An insulated flap covers the hose inlets of a fire robot. It hangs on two round arms and must slide off them when the inlets need work.

- Each arm is 22 mm in diameter. It is round from 32 to 200 mm from the hinge.
- The two arms' axes lie 435 mm apart. Over the inlets the flap hangs down from its hinge, so its weight pulls along the arms.
- The arm's axis runs parallel to the flap's flat side wall, 17.5 mm outside it. The wall is 2 mm stainless sheet and reaches from about 36 to 250 mm from the hinge.
- The part joins wall and arm, and carries half of a flap of about 4 kg.
- It must grip the arm without rattle, and let go by hand, without tools.
- Flame, soot and water reach it.
- 120 a year.

The arm's axis lies 17.5 mm from the wall, so a plain round sleeve of 35 mm diameter just touches it and can be welded there without a bracket. It is turned from stainless 304, which welds to the sheet.

The bore is 22.2 mm. The 0.2 mm of play lets the arm slide even when slightly sooty. The length is 50 mm, more than twice the arm's diameter. But the arms lie 435 mm apart, so the flap must be drawn off evenly, with a hand at each side: at a friction of 0.3 it cocks and jams when the pull is more than 50 / (2 x 0.3) = 83 mm off its middle.

What is left is a wall of 6.4 mm. That gives six full turns to an M6 thread, tapped through one side at mid-length. A hand screw in it presses on the arm, which takes up the play and holds the flap. Over the inlets each screw must hold 20 N along the arm. Tightened to 1 N m it presses with about 1 / (0.2 x 0.006) = 830 N, which even at a friction of 0.15 on tip and bore holds 250 N when cold. In the fire this grip is lost: if the sleeve is 50 K hotter than the arm, its bore outgrows the arm by about 22 x 0.000017 x 50 = 0.02 mm, more than the few thousandths by which the screw had squeezed them. Nor does the grip alone lock the screws against the robot's shaking, and if both let go, a flap held only by friction drops off. The arm's designer is therefore asked for a blind hole in each arm, under the screw and 172 mm from the hinge, 7 mm wide and 3 mm deep, in which the tip holds the flap even without pressure. Until the arms have these holes, the flap can still drop off in a fire. A knurled M6 nut, 6 mm high and tightened by hand against the sleeve, locks each screw. Nut, wall with play, and blind hole take 6 + 6.6 + 3 = 15.6 mm, so the screw is 20 mm long, which leaves 4.4 mm to turn the nut back. Its thread gets heat-proof anti-seize paste, as stainless threads can seize in the fire. The edges have 0.5 mm chamfers to lead the arm in.

The part in CadQuery (millimetres):

```python
"""Flap sleeve. Its bore runs along z from one end at z = 0, and the hole for the hand screw faces +x."""

import cadquery as cq

FLAP_ARM_D = 22
FLAP_SLEEVE_D = 35
LENGTH = 50

sleeve = (
    cq.Workplane("XY")
    .circle(FLAP_SLEEVE_D / 2)
    .circle((FLAP_ARM_D + 0.2) / 2)
    .extrude(LENGTH)
    .edges("%CIRCLE")
    .chamfer(0.5)
)

# M6, for a hand screw whose tip is to enter a blind hole in the arm, still to be drilled
screw_hole = cq.Workplane("YZ").center(0, LENGTH / 2).circle(6 / 2).extrude(FLAP_SLEEVE_D)

result = sleeve.cut(screw_hole)
```
